This piece anchors the screw that tensions a robot's track belt. It stands outside a 5 mm side wall, which has two 5.5 mm holes, 22 apart on an upright line, for M5 screws from inside. Take the middle between them as datum. An M5 × 30 screw runs level, 8 mm out from the wall, and pushes forward on the edge of a slide with up to 400 N.

That edge stands 18 mm ahead of the datum and can come back by 12. The belt runs 21 mm out from the wall. Water and grit reach the place, and the wall must stay watertight. 400 a year.

The block needs two threads toward the wall and one across, so a sawn piece of 6061 flat bar is enough, drilled and tapped in a jig and powder coated.

It is 10 mm long in the direction of push. Its front face is then 5 mm ahead of the datum, and the slide, fully back, stops 1 mm short of it. It is 34 tall, to surround both screws, and 14 deep, which leaves 7 mm to the belt.

The two M5 threads from the wall are blind, 8 mm deep, so water has no way in through them and only the joint on the wall needs sealant. The tension screw's thread passes midway between them. Its 400 N at 8 mm out tips the block about its edge, 5 mm from the screws: 400 × 8 / 5 / 2 = 320 N in each, which the threads hold easily.

The model, in CadQuery:

```python
"""Tension block. x points forward, y up and z out from the wall; the origin is the datum, on the wall's outer face."""

import cadquery as cq

PITCH = {3: 0.5, 4: 0.7, 5: 0.8, 6: 1, 8: 1.25, 12: 1.5, 16: 1.5, 32: 1.5}  # ISO 261; from M12 on they have the fine pitch
BLOCK_L = 10
BLOCK_W = 34
BLOCK_H = 14
BLOCK_SCREWS = 22
TENSION_H = 8
SIDES = (-1, 1)


def drilled_depth(thread, depth):
    return depth + 3 * PITCH[thread]


def blind_thread(thread, depth):
    """The room of a blind tapped hole, from z = 0 up."""
    core = thread - PITCH[thread]
    drilled = cq.Workplane("XY").circle(core / 2).extrude(drilled_depth(thread, depth))
    return cq.Workplane("XY").circle(thread / 2).extrude(depth).union(drilled)


BLOCK_THREAD = 8

block = cq.Workplane("XY").box(BLOCK_L, BLOCK_W, BLOCK_H, centered=(True, True, False))
for end in SIDES:
    block = block.cut(blind_thread(5, BLOCK_THREAD).translate((0, end * BLOCK_SCREWS / 2, 0)))

tension_hole = (
    cq.Workplane("YZ", origin=(0, 0, TENSION_H))
    .circle(2.5)  # M5
    .extrude(BLOCK_L, both=True)
)

result = block.cut(tension_hole)
```
